- Supports a driven wheel's shaft on a gearbox, partly inside the wheel. One design serves shafts with one bearing or two.
- Datum: where the gearbox's two shaft axes cross; z runs along the shaft toward the wheel, mm.
- Gearbox: bore 45, outer face at z=45, four M4 threads on a 55 circle at 45°.
- Outer bearing 17x35x10 at z=69 to 79; it alone locates the shaft both ways. Its circlip is DIN 472, 35x1.5.
- Second bearing, where used: same size, z=37 to 47, floating.
- Lip seal 20x30x5, outside the outer bearing.
- Wheel: rim from z=51, cup bore 78, web at z=87; it turns at 56 rpm.
- Load: 300 N radial at z=80.
- Sand and rain outside, grease inside. Yearly need: 2,400.

Both bearings and the seal must share one axis, so the part is turned, with the spigot and all bores cut in one chucking. 6061-T6 is strong enough: 300 N acting 30 mm beyond the flange gives 9 N m, under 2 MPa in the 44/35 mm tube.

The tube reaches into the wheel's cup and ends at z=86, 1 mm short of the web. This puts the outer bearing 6 mm from the wheel's middle plane. A 64 mm flange, 5 mm thick, carries the screws and stops 1 mm before the rim.

The 35 mm bore runs in from the gearbox end. At z=79 it steps down to 30 mm, which forms the shoulder for the outer bearing; a circlip groove 37 mm across lies on the bearing's other side. The same 30 mm bore takes the seal. The second bearing has no shoulder, so it can float. Under the groove 3.5 mm of wall remains.

The model, in CadQuery:

```python
"""Bearing cartridge."""

from math import cos, radians, sin
import cadquery as cq

BLOCK_FACE = 45
ROOM_D = 45
CARTRIDGE_D, CARTRIDGE_FLANGE, CARTRIDGE_T, CARTRIDGE_PCD = 44, 64, 5, 55
CARTRIDGE_FROM = 35
CARTRIDGE_TO = 86
NOSE_BEARING = 69
CARTRIDGE_HOLES = [(CARTRIDGE_PCD / 2 * cos(a), CARTRIDGE_PCD / 2 * sin(a)) for a in map(radians, (45, 135, 225, 315))]
BEARINGS = {"6003": (17, 35, 10, 22.8, 23.4), "6002": (15, 32, 9, 20.4, 21), "6001": (12, 28, 8, 17.1, 17.7),
            "6901": (12, 24, 6, 15.8, 16.4), "6900": (10, 22, 6, 13.8, 14.4)}
CLIP_T = 1.5
CLEAR = {3: 3.4, 4: 4.5, 5: 5.5, 6: 6.6}


def half_section(rows):
    """Corners (radius, z) of a turned piece from rows (diameter, z) or (diameter, z, chamfer)."""
    points = []
    for k, (d, z, *chamfer) in enumerate(rows):
        here = cq.Vector(d / 2, z)
        if chamfer:
            for other in (rows[k - 1], rows[(k + 1) % len(rows)]):
                p = here + (cq.Vector(other[0] / 2, other[1]) - here).normalized() * chamfer[0]
                points.append((p.x, p.y))
        else:
            points.append((here.x, here.y))
    return points


SEAL_D = 30
CLIP_GROOVE = 37
BORE_6003, WIDTH_6003 = BEARINGS["6003"][1:3]
NOSE_SHOULDER, CLIP_FROM = NOSE_BEARING + WIDTH_6003, NOSE_BEARING - CLIP_T - 0.1
CARTRIDGE = [(BORE_6003, CARTRIDGE_FROM, 0.5), (ROOM_D - 0.04, CARTRIDGE_FROM, 0.5), (ROOM_D - 0.04, BLOCK_FACE),
             (CARTRIDGE_FLANGE, BLOCK_FACE, 0.5), (CARTRIDGE_FLANGE, BLOCK_FACE + CARTRIDGE_T, 0.5), (CARTRIDGE_D, BLOCK_FACE + CARTRIDGE_T),
             (CARTRIDGE_D, CARTRIDGE_TO, 1), (SEAL_D, CARTRIDGE_TO, 0.5), (SEAL_D, NOSE_SHOULDER), (BORE_6003, NOSE_SHOULDER),
             (BORE_6003, NOSE_BEARING), (CLIP_GROOVE, NOSE_BEARING), (CLIP_GROOVE, CLIP_FROM), (BORE_6003, CLIP_FROM)]

holes = cq.Workplane("XY").pushPoints(CARTRIDGE_HOLES).circle(CLEAR[4] / 2).extrude(CARTRIDGE_TO)

cartridge = (
    cq.Workplane("XZ")
    .polyline(half_section(CARTRIDGE))
    .close()
    .revolve(360, (0, 0, 0), (0, 1, 0))
    .cut(holes)
)

result = cartridge
```
